A worm wheel turns its output shaft through rubber blocks. This part sits on the shaft and receives the blocks' push.
1. Shaft: a hexagon 7.0 mm across flats, its corners turned to 7.96 mm diameter, above a 10 mm shoulder, which is the datum. The part slides on; a disc and clip close it from above, and up to 5.5 mm of height is free.
2. Wheel: three radial vanes, 3 mm thick and 120 degrees apart, reach in to 10.3 mm radius. Its rim is 23.4 mm in radius inside. The rubber blocks will be cut to fill what is left, and give a few degrees under load.
3. If the rubber fails, the drive must stay positive.
4. Torque 3.1 N m at the current limit, 8 N m in shocks, both ways.
5. Greased and enclosed.
6. Make 15,000 a year.

Three arms between the three vanes give each direction three rubber blocks, and metal that meets the vanes if a block is lost. The whole part is one outline, so it is punched from steel plate: the hexagon first, then the arms. The hexagon is punched small and shaved to size, because a plainly punched wall is straight for only about a third of its depth, and the shaft needs all of it.

The hexagon sets the thickness. With 0.1 mm of play, each flat bears only on one half, 1.9 mm long, and hardest at the corner. For 8 N m in 4.76 mm plate that peaks near 234 MPa, with nothing to spare under the 235 that S235 yields at: plate 0.1 mm thin would already reach 239. So mild steel won't do, and the plate must be S355, which yields at 355 and can be punched and shaved the same way. In 3 mm plate it would be about 370 MPa, and the hub would work loose.

The arms are easy by comparison. They are 7.2 mm wide, and 157 N on each at 17 mm radius bends them to about 30 MPa. They end at 23 mm, clear of the rim. The core has 9.5 mm radius, so it passes inside the vanes as the rubber gives. Radii of 2.4 mm at tips and roots spare the rubber and the die.

The part in FreeCAD (millimetres):

```python
"""Drive hub."""

import math

import FreeCAD as App
import Part
from FreeCAD import Vector

HEX_AF = 7
HEX_PLAY = 0.1
VANES = 3
LOBE_W, LOBE_R, LOBE_ROOT_R, LOBE_CORNER, LOBE_T = 7.2, 23, 9.5, 2.4, 4.76


def hexagon(flats):
    radius = flats / 2 / math.cos(math.pi / 6)
    corners = [
        Vector(radius * math.cos(i * math.pi / 3), radius * math.sin(i * math.pi / 3), 0)
        for i in range(6)
    ]
    return Part.Face(Part.makePolygon(corners + corners[:1]))


hub = Part.makeCylinder(LOBE_ROOT_R, LOBE_T)
lobe = Part.makeBox(LOBE_R, LOBE_W, LOBE_T, Vector(0, -LOBE_W / 2, 0))
lobes = [
    lobe.rotated(Vector(0, 0, 0), Vector(0, 0, 1), i * 360 / VANES)
    for i in range(VANES)
]
hub = hub.multiFuse(lobes).removeSplitter()

# Upright edges: the lobe tips and the lobe roots
corners = [e for e in hub.Edges if e.BoundBox.ZLength > LOBE_T / 2]
hub = hub.makeFillet(LOBE_CORNER, corners)

hub = hub.cut(hexagon(HEX_AF + HEX_PLAY).extrude(Vector(0, 0, LOBE_T)))

result = hub
Part.show(result)
```
